Closes the lower end of a hollow drum on a surgical arm, and carries a swinging bracket and two push buttons. Heights from the drum's open face; directions from the side where the bracket's pivot lies.
- Drum: 90 across, bore 70, free inside for 60; three M4 threads on an 80 circle at 60°, 180° and 300°.
- Pivot, 20 off the drum's axis: a 16 mm shoulder screw from below, its shoulder ending at -2, with M12 thread beyond. Its lock nut, 18 across flats and 14.4 high, can't be reached once the drum is closed.
- Bracket: top at -23.2, under a 1 mm wear disc; a 6 mm stop pin 20 beside the pivot.
- Buttons: M10 bodies 16 long at -10, at ±120°, with leads running inwards.

The bracket carries about 4 kg and takes a 10 N nudge 490 lower. Wiped down. 60 a year.

Most faces are round, so I turn the part from 6061 bar and mill the rest. It is 90 across and 22 thick, and a spigot 69.9 across and 15.5 high centres it in the drum.

The nut must hold itself. It lies in a pocket 18.2 wide and 14.5 deep, which grips the whole height of its flats, and two M4 threads beside it take washers that keep it down. Below it a 3 mm web separates the pocket from the 16 mm bore, so the screw's shoulder meets a firm stop and the bracket keeps its play.

On the far side from the pivot a 38 mm pocket goes down to 4 mm above the bottom. The buttons' M10 holes run 27 deep and break into it, so their leads come out where there is room to plug them. The three fixing screws are sunk from below, clear of the bracket. A 6 mm hole grips the stop pin.

The part in build123d (millimetres):

```python
"""Drum end. The drum's open face lies at z = -82, and x points to the bracket's pivot."""

import math
from build123d import *

PITCH_OF = {3: 0.5, 4: 0.7, 5: 0.8, 6: 1, 8: 1.25, 10: 1.5, 12: 1.75}
CORE_OF = {3: 2.5, 4: 3.3, 5: 4.2, 6: 5, 8: 6.8, 10: 8.5, 12: 10.2}
CLEAR_OF = {3: 3.4, 4: 4.5, 5: 5.5, 6: 6.6, 8: 9, 10: 11, 12: 13.5}
SPOT_OF = {3: 6.5, 4: 7.5, 5: 9.5, 6: 10.5, 8: 15, 10: 18, 12: 20}
SHOULDER_SCREW = {12: (25, 10, 16, 18, 8, 6, 4.9, 7.91, 3), 16: (40, 12, 18, 24, 10, 8, 6.6, 9.57, 4)}  # ISO 7379: shoulder length, thread, its length, head, its height, key, its depth, neck, its length
LOCKING_NUT = {8: (13, 6.8, 9.2), 12: (18, 10.8, 14.4)}  # ISO 7040: flats, hexagon's height, height
LEAD_IN = 0.5
PIN_GRIP, PIN_SLIP = {4: 3.99, 6: 5.99, 8: 7.98, 10: 9.98, 12: 11.98, 15: 14.99}, {4: 4.02, 8: 8.02, 10: 10.02, 12: 12.03, 16: 16.02}  # reamed holes that grip a pin, and that slip over it
LOWER_D, LOWER_Z, LOWER_BORE, END_Z, END_PCD, BUTTON_Z, BUTTON_ANGLE = 90, -82, 70, -104, 80, -92, 120
END_TOP = -66.5
WIRE_ROOM = (-13, 38, -100)
KEEPER_Y = 13
PIVOT_X = 20
BRACKET_T = 21
RING_T = 7.8
LEVER_R = 20
WEAR_DISC = (49, 1)
WORLD = Location()
FLIP = Rot(0, 180, 0)
HIGH = (Align.CENTER, Align.CENTER, Align.MAX)


def polar(r, angle):
    return r * math.cos(math.radians(angle)), r * math.sin(math.radians(angle))


def circle_of(pcd, count, start=0):
    return [polar(pcd / 2, start + 360 * k / count) for k in range(count)]


def on(z, spots, way=1):
    """Places on a face at height z that looks up (1) or down (-1)."""
    return [Pos(x, y, z) * (WORLD if way > 0 else FLIP) for x, y in spots]


def facing(point, way):
    """A place on a face that looks along way."""
    return Plane(point, z_dir=way).location


def radial(r, z, angles):
    return [facing((*polar(r, a), z), (*polar(1, a), 0)) for a in angles]


def hole(places, d, depth):
    with Locations(*places):
        Cylinder(d / 2, depth, align=HIGH, mode=Mode.SUBTRACT)


def tapped(places, d, depth, through=False, pitch=None):
    hole(places, d, depth)
    if not through:
        hole(places, d - pitch if pitch else CORE_OF[d], depth + 2 * (pitch or PITCH_OF[d]))


def counterbored(places, d, depth, sink):
    hole(places, CLEAR_OF[d], depth)
    hole(places, SPOT_OF[d], sink)


def rounded(corners):
    """A polygon of (x, y) or (x, y, corner radius)."""
    with BuildSketch() as sketch:
        points = [c[:2] for c in corners]
        area = sum(p[0] * q[1] - q[0] * p[1] for p, q in zip(points, points[1:] + points[:1]))
        Polygon(*(points if area > 0 else points[::-1]), align=None)
        for corner in corners:
            if len(corner) > 2:
                fillet(sketch.vertices().sort_by_distance((*corner[:2], 0))[0], corner[2])
    return sketch.sketch


def slab(sketch, z0, z1, mode=Mode.ADD, taper=0):
    """Extrudes a sketch from z0 to z1; with taper it narrows on the way."""
    way = 1 if z1 > z0 else -1
    face = Pos(0, 0, z0) * sketch.faces()[0]
    face = face if face.normal_at().Z * way > 0 else -face
    extrude(face, abs(z1 - z0), taper=taper, mode=mode)


def steps_of(start, steps):
    """(radius, z) along a row of (diameter, end) steps; a diameter given as a pair is a cone."""
    points, z = [], start
    for d, end, *_ in steps:
        first, last = d if isinstance(d, tuple) else (d, d)
        points += [(first / 2, z), (last / 2, end)]
        z = end
    return [p for k, p in enumerate(points) if k == 0 or p != points[k - 1]]


def half_section(shape):
    """The corners of half a turned piece (start, outer steps, inner steps), with its square outside corners chamfered."""
    start, outer, inner = shape
    ring = steps_of(start, outer) + steps_of(start, inner or [(0, outer[-1][1])])[::-1]
    threads = {(s[0] / 2, s[1]): 0.7 * s[2] for s in outer if len(s) > 2}
    points = []
    for before, at, after in zip(ring[-1:] + ring[:-1], ring, ring[1:] + ring[:1]):
        a, b = Vector(before) - Vector(at), Vector(after) - Vector(at)
        size = threads.get(at, LEAD_IN)
        grooved = any(s[0] != t[0] and not isinstance(s[0], tuple) and not isinstance(t[0], tuple) and not isinstance(u[0], tuple) and s[0] > t[0] < u[0] and at[1] in (s[1], t[1]) for s, t, u in zip(outer, outer[1:], outer[2:]))
        if at[0] > 0 and a.cross(b).Z < 0 and abs(a.dot(b)) < 1e-6 and min(a.length, b.length) > 2.2 * size and not (grooved and at in steps_of(start, outer)):
            points += [tuple(Vector(at) + v.normalized() * size)[:2] for v in (a, b)]
        else:
            points.append(at)
    return points


def turned(shape):
    revolve(Plane.XZ * rounded(half_section(shape)), Axis.Z)


DRUM_END = (END_Z, [(LOWER_D, LOWER_Z), (LOWER_BORE - 0.1, END_TOP)], [])
END_SCREWS = circle_of(END_PCD, 3, 60)
BUTTONS = radial(LOWER_D / 2, BUTTON_Z, (BUTTON_ANGLE, -BUTTON_ANGLE))
BRACKET_TOP, BRACKET_PIN, NUT_SEAT = END_Z - WEAR_DISC[1] - 0.2, (PIVOT_X, LEVER_R), LOWER_Z + 1
NUT_KEEPERS = [(PIVOT_X, s * KEEPER_Y) for s in (1, -1)]


def nut_pocket():
    """Holds the pivot's lock nut by the whole height of its flats; two washers keep it down."""
    flats = LOCKING_NUT[12][0] + 0.2
    return rounded([(PIVOT_X + i * (flats / 2 + 2.5), j * flats / 2, 3.5) for i, j in ((1, 1), (-1, 1), (-1, -1), (1, -1))])


BRACKET_LOW = BRACKET_TOP - BRACKET_T - RING_T

with BuildPart() as part:
    turned(DRUM_END)
    counterbored(on(END_Z, END_SCREWS, -1), 4, LOWER_Z - END_Z, 5)
    hole(on(END_TOP, [(WIRE_ROOM[0], 0)]), WIRE_ROOM[1], END_TOP - WIRE_ROOM[2])  # room for the buttons' leads
    slab(nut_pocket(), NUT_SEAT, END_TOP, Mode.SUBTRACT)
    tapped(on(END_TOP, NUT_KEEPERS), 4, 9)
    hole(on(END_Z, [(PIVOT_X, 0)], -1), PIN_SLIP[16], BRACKET_LOW + SHOULDER_SCREW[16][4] + SHOULDER_SCREW[16][0] - END_Z)
    hole(on(END_Z, [(PIVOT_X, 0)], -1), 12.2, NUT_SEAT - END_Z)
    hole(on(END_Z, [BRACKET_PIN], -1), PIN_GRIP[6], 12)
    tapped(BUTTONS, 10, 27, True)

result = part.part
```
